On each half of a solar cable connector, a nut squeezes a rubber seal onto the cable. Distances run from the housing's flange, where the nut seats on the thinnest cable, toward the cable.

- Screw on a tail with an M15 × 1.5 outside thread, crest 15 and root 13.3 mm. The first 4 mm is plain at 15; the tail ends at 13.
- Press a seal that stands on the tail's end: 13 mm across, 6 high, its last 2 mm coned at 45° down to 9. Shorten it by 1.5 mm when the nut is home.
- Pass cable of 5 to 7 mm.
- Be tightened by wet or gloved hands.
- Stay within 22 mm across.
- Withstand sun, rain, and −40 to +85 °C; V-0.
- Quantity: 2,000,000 a year.

Two million threaded caps a year call for injection moulding, and UV-stabilised PC V-0 meets the outdoor and flame demands.

The inside follows the seal. A 45° cone passes through 9 mm diameter at 17.5 mm from the flange, which is 13 + 6 − 1.5, so seating the nut gives the wanted squeeze on 5 mm cable. On 7 mm cable the seal is tight 0.9 mm sooner; the nut then stays short of the flange and must not be forced home. Beyond the cone the hole narrows from 7.8 to 7.5 mm and still clears 7 mm cable.

The thread bore is 13.6 mm, so the flanks overlap the tail's by 0.7 mm. A 16.5 mm counterbore, 4.7 mm deep, clears the tail's plain neck, which the thread bore could not pass.

The nut is 22 mm long and 19.4 mm across, with twelve flutes for grip. They are open toward the rear so that the mould can open. Sixteen scallops in the mouth let a fixed sleeve hold the nut while the threaded core unscrews. The rear ends in six lobes.

The part in build123d (millimetres):

```python
"""Gland nut."""

from math import copysign, radians, tan
from build123d import *

DRAFT, FACE_DRAFT, LEAD_IN = 1, 0.15, 0.3
PITCH = 1.5
THREAD_FLANK = 30
THREAD_TURNS = 7
NUT_BORE = 13.6
NUT_GROOVE = (NUT_BORE, 15.2, 0.3)
NECK_L = 4
TAIL_L = 13
SEAL_D = 13
SEAL_H = 6
SEAL_CONE_H = 2
SEAL_TOP_D = 9
SEAL_SQUEEZE = 1.5  # with the nut on the flange: tight on 5 mm cable; 7 mm cable is tight 0.9 sooner
NUT_R, NUT_L, NUT_GAP, NUT_BLEND = 9.7, 22, 4, 0.6
NUT_SHOULDER, NUT_COVE, NUT_END_R = (16.2, 9.3), (20, 7.1), 7
FLUTES, FLUTE_START, FLUTE_END, FLUTE_W, FLUTE_FLANK = 12, (4.8, 9.1), (15.6, 8.8), 1.9, 45
BOSS_COVE, BOSS_R, BOSS_RIB_W = (18.2, 6.4), 6.2, 2
RUN_OUT = [(16.3, 9.4), (19, 6.9), (NUT_L, 6)]
COUNTERBORE_R, COUNTERBORE_L = 8.25, 4.7
SCALLOPS, SCALLOP_R, SCALLOP_DEPTH, SCALLOP_L = 16, 1.8, 0.65, 1.5
NUT_HOLE = 7.8


def turned(*points):
    """A solid of revolution about X through (x, radius) points, closed to the axis."""
    with BuildPart() as part:
        with BuildSketch():
            Polygon((points[0][0], 0), *points, (points[-1][0], 0), align=None)
        revolve(axis=Axis.X)
    return part.part


def around(count, start=0):
    return [Rot(X=start + 360 * k / count) for k in range(count)]


def thread_groove(start, crest_d, root_d, flat):
    """The right-handed groove of an outside or inside thread, turn by turn."""
    r, root = crest_d / 2 + copysign(0.05, crest_d - root_d), root_d / 2
    half = flat / 2 + abs(r - root) * tan(radians(THREAD_FLANK))
    with BuildPart() as turn:
        with BuildLine():
            Helix(PITCH, PITCH, root)
        with BuildSketch(Plane.XZ):
            Polygon((root, -flat / 2), (r, -half), (r, half), (root, flat / 2), align=None)
        sweep(is_frenet=True)
    return [Pos(start + k * PITCH) * Rot(170, 90, 0) * turn.part for k in range(THREAD_TURNS)]


bore, seal_top = NUT_BORE / 2, TAIL_L + SEAL_H - SEAL_SQUEEZE
slope = SEAL_CONE_H / (SEAL_D - SEAL_TOP_D)
with BuildPart() as flute:
    with BuildSketch(Plane.YZ.offset(FLUTE_START[0])), Locations((0, FLUTE_START[1])):
        Trapezoid(FLUTE_W + 2 / tan(radians(FLUTE_FLANK)), 1, FLUTE_FLANK, rotation=180, align=(Align.CENTER, Align.MAX))
    extrude(amount=NUT_L, dir=(FLUTE_END[0] - FLUTE_START[0], 0, FLUTE_END[1] - FLUTE_START[1]))
with BuildPart() as run_out:
    with BuildSketch():
        Polygon(*RUN_OUT, (NUT_L, NUT_R), align=None)
    extrude(amount=BOSS_RIB_W, both=True)
with BuildPart() as part:
    with BuildSketch():
        with BuildLine():
            Polyline((NUT_L, NUT_END_R), (NUT_L, 0), (0, 0), (0, NUT_R), NUT_SHOULDER)
            tail = Line((NUT_L, NUT_END_R), NUT_COVE)
            TangentArc(NUT_COVE, NUT_SHOULDER, tangent=tail % 1)
        make_face()
        fillet([vertices().sort_by_distance(corner)[0] for corner in (NUT_SHOULDER, tail @ 0)], NUT_BLEND)
    revolve(axis=Axis.X)
    # The grip ribs run on over the shoulder to the boss; every second one runs out, which leaves six lobes
    with BuildPart(mode=Mode.SUBTRACT):
        with BuildSketch(Plane.YZ.offset(FLUTE_END[0])):
            Circle(NUT_R)
            with PolarLocations(0, FLUTES // 2, angular_range=180):
                Rectangle(3 * NUT_R, BOSS_RIB_W + 2 * LEAD_IN, mode=Mode.SUBTRACT)
        extrude(amount=NUT_L - FLUTE_END[0], taper=-3 * DRAFT)
        add(turned(FLUTE_END, BOSS_COVE, (NUT_L, BOSS_R)), mode=Mode.SUBTRACT)
    with Locations(around(FLUTES, 180 / FLUTES)):
        add(flute.part, mode=Mode.SUBTRACT)
    with Locations(around(FLUTES // 2)):
        add(run_out.part, mode=Mode.SUBTRACT)
    # Counterbore, thread, the cone that squeezes the seal, and the cable's hole
    add(turned((0, COUNTERBORE_R), (COUNTERBORE_L, COUNTERBORE_R - FACE_DRAFT), (COUNTERBORE_L, bore),
               (seal_top - slope * (NUT_BORE - SEAL_TOP_D), bore), (seal_top + slope * (SEAL_TOP_D - NUT_HOLE), NUT_HOLE / 2),
               (NUT_L, NUT_HOLE / 2 - FACE_DRAFT)), mode=Mode.SUBTRACT)
    for turn in thread_groove(NECK_L - NUT_GAP + 2.5 * PITCH, *NUT_GROOVE):
        add(turn, mode=Mode.SUBTRACT)
    with BuildSketch(Plane.YZ), PolarLocations(COUNTERBORE_R + SCALLOP_DEPTH - SCALLOP_R, SCALLOPS):
        Circle(SCALLOP_R)
    extrude(amount=SCALLOP_L, mode=Mode.SUBTRACT)

result = part.part
```
